- Leads 3 m³/s of air from a generator's fan forward into two coolers that stand side by side, and steadies the coolers from behind. 300 a year.
- Datum: the fan's axis (y 0, z 0) and the coolers' front face (x 0).
- The coolers' rear faces are at x 115. Their tanks have M8 threads there at y -182 and 270, z ±423.
- A fan ring, 684 mm inside, joins it behind x 318.
- Flat side plates close both sides. Their inner faces are at y ±427, and they reach back to x 318 between z ±400. M8 bolts come through each at x 300, z -335 and 270, and also hold the fan's guards.
- Two arms from the engine carry the part at z -400, with M8 bolts from below at x 298, y ±337.
- Once it is closed, no hand gets inside to hold a nut. The whole pack shakes with the engine.

Since the side plates already close the sides, the shroud only needs a back, a floor and a roof. I cut it by laser from 1.9 mm DC01, bend it, weld the fan ring on and powder coat both.

The back has a 684 mm hole, flush with the ring's bore. It stands 201 mm behind the coolers, so the air has depth to spread from a round opening to their corners. Floor and roof are 800 mm apart and run forward to x 122.

Four tabs, 32 mm wide, reach on to the coolers at x 115 and turn up or down to meet the tanks' threads. The coolers are thus tied to the arms at the back as well as standing on their own feet, and can't rock.

At the sides, flanges 36 mm deep lie against the side plates and stiffen the back. They take four M8 weld nuts, and the floor takes two for the arms, as all these bolts are tightened from outside.

The model, in CadQuery:

```python
"""Shroud."""

import cadquery as cq

BEND_R = {0.25: 0.3, 1.52: 2, 1.9: 2, 2.66: 3, 3.04: 4, 4.76: 6, 6.35: 8, 9.53: 12}  # inside bend radius for each gauge
CLEAR = {4: 4.5, 5: 5.5, 6: 6.6, 8: 9, 10: 11, 12: 13.5, 14: 15, 16: 17.5}
WELD_NUTS = {6: (8, 11, 5, 0.75), 8: (10.5, 14, 6.5, 0.9), 10: (12.5, 17, 8, 1.15)}  # DIN 929: hole, flats, height, pilot
SIDES = (-1, 1)  # near, far
PACK_W = 860
CORE_H = 800
COOLER_D = 115
SIDE_T = 3.04
SHROUD_T = 1.9
PACK_IN = PACK_W / 2 - SIDE_T
SHROUD_END = 318
RING_D = 684
SHROUD_TAB_Y, SHROUD_BOLT_Z = (-182, 270), 423
GUARD_BOLTS = [(300, -335), (300, 270)]
SHROUD_FEET = [(298, s * 337) for s in SIDES]  # with the coolers' feet they hold the pack upright


def block(x, y, z, bends, radius):
    """A box between pairs of limits, with its bend edges rounded."""
    return (
        cq.Workplane("XY", origin=(x[0], y[0], z[0]))
        .box(x[1] - x[0], y[1] - y[0], z[1] - z[0], centered=False)
        .edges(bends)
        .fillet(radius)
    )


half, front, cheek = CORE_H / 2, COOLER_D + 7, SHROUD_END - 36
inner = BEND_R[SHROUD_T]
outer = inner + SHROUD_T
back = SHROUD_END - SHROUD_T

# Top and bottom flanges with the back panel
width = (5 - PACK_IN, PACK_IN - 5)
shroud = block((front, SHROUD_END), width, (-half, half), "|Y and >X", outer).cut(
    block((front, back), width, (SHROUD_T - half, half - SHROUD_T), "|Y and >X", inner)
)

# Side cheeks
height = (5 - half, half - 5)
cheeks = block((cheek, SHROUD_END), (-PACK_IN, PACK_IN), height, "|Z and >X", outer).cut(
    block((cheek, back), (SHROUD_T - PACK_IN, PACK_IN - SHROUD_T), height, "|Z and >X", inner)
)
shroud = shroud.union(cheeks)

# Mounting tabs
for y in SHROUD_TAB_Y:
    span = (y - 16, y + 16)
    tab = block(
        (COOLER_D, front + 5), span, (half - SHROUD_T, half + 38), "|Y and <X and <Z", outer
    ).cut(
        block((COOLER_D + SHROUD_T, front + 5), span, (half, half + 38), "|Y and <X and <Z", inner)
    )
    shroud = shroud.union(tab).union(tab.mirror("XY"))

# Holes
tab_holes = (
    cq.Workplane("YZ", origin=(COOLER_D, 0, 0))
    .pushPoints([(y, s * SHROUD_BOLT_Z) for y in SHROUD_TAB_Y for s in SIDES])
    .circle(CLEAR[8] / 2)
    .extrude(SHROUD_T)
)
ring = cq.Workplane("YZ", origin=(cheek, 0, 0)).circle(RING_D / 2).extrude(SHROUD_END - cheek)
guard_holes = (
    cq.Workplane("XZ")
    .pushPoints(GUARD_BOLTS)
    .circle(WELD_NUTS[8][0] / 2)
    .extrude(PACK_IN, both=True)
)
feet_holes = (
    cq.Workplane("XY", origin=(0, 0, -half))
    .pushPoints(SHROUD_FEET)
    .circle(WELD_NUTS[8][0] / 2)
    .extrude(SHROUD_T)
)

result = shroud.cut(tab_holes).cut(ring).cut(guard_holes).cut(feet_holes)
```
